A walking robot carries its battery flat in the torso, with its end out of the back, where a pupil changes it by hand. This piece is the floor under the battery.

In mm from the torso's middle, y rearward:
- Battery: 30 wide, 50 long, 13 high, 40 g, from y -15 to 35.
- Front and rear body plates, 2 thick, with inner faces at y -19 and 19. The front one has a slot for a tab 12 wide and 2 thick; the rear one has the battery's opening, below it a slot for 16 by 2, and below that room for the strap, 9 wide and 1.1 deep.
- A hook-and-loop strap, 8 wide and 0.8 thick, runs lengthwise round battery and floor. It must hold the battery in a fall, and draw it out when opened and pulled.
- In a fall the battery may press with thirty times its weight, 12 N.
- 200 a year; as light as the load allows.

Both body plates offer slots for 2 mm sheet, so the tray is a flat plate of 2 mm acrylic, laser-cut, 30 mm wide like the battery.

A 12 mm tab holds it in front. Behind, a tongue 16 mm wide passes through the rear plate and runs on to y 35, level with the battery's end. The strap turns up round that end. In front it rises through a slot of 9 by 2 mm, right at the battery's front face, so a pull on the opened strap pushes the battery out.

Two windows of 9 by 26 mm save about 1 g. They leave 5 mm of plate between them and 3.5 mm at each edge, 12 mm in all. If the 12 N of a fall stood at mid-span, the moment would be 12 × 38 / 4 = 114 N mm, and the stress 114 / (12 × 2² / 6) = 14 MPa. The windows have corners of 2 mm radius.

The part in CadQuery (millimetres):

```python
"""Battery tray. The strap runs lengthwise round it and the pack: up through the slot in front, and round the tongue's end behind."""

import cadquery as cq

SHEET = 2  # extruded acrylic to ISO 7823-2, within 0.2
TAB_NOSE = 0.6
CORNER = 0.8  # radius on the plates' corners
FORK = 19  # from the torso's middle to the inner faces of the front and rear body plates
BATTERY = (30, 50, 13)
BATTERY_Y = -15
BATTERY_END = BATTERY_Y + BATTERY[1]
TRAY_TAB = 12
TRAY_TONGUE = 16
TRAY_WINDOW = (7, 1, 9, 26)
STRAP_W = 8


def tabs(x, y, wide, high):
    """A bar whose ends stand out of the plate as tabs, with noses that lead them into their slots."""
    bar = cq.Workplane("XY").rect(wide, high).extrude(SHEET).edges("|Z").chamfer(TAB_NOSE)
    return bar.translate((x, y, 0))


def lead_slot(x, y, wide, high, radius=1.2):
    slot = cq.Workplane("XY").rect(wide, high).extrude(SHEET).edges("|Z").fillet(radius)
    return slot.translate((x, y, 0))


x, *window = TRAY_WINDOW
tray = (
    cq.Workplane("XY")
    .rect(BATTERY[0], 2 * FORK)
    .extrude(SHEET)
    .edges("|Z")
    .fillet(CORNER)
    .union(tabs(0, -FORK, TRAY_TAB, 2 * SHEET))
    .union(tabs(0, FORK, TRAY_TONGUE, 2 * (BATTERY_END - FORK)))
    .cut(lead_slot(0, BATTERY_Y - SHEET / 2, STRAP_W + 1, SHEET, 0.5))
)
for s in (-1, 1):
    tray = tray.cut(lead_slot(s * x, *window, 2))

result = tray
```
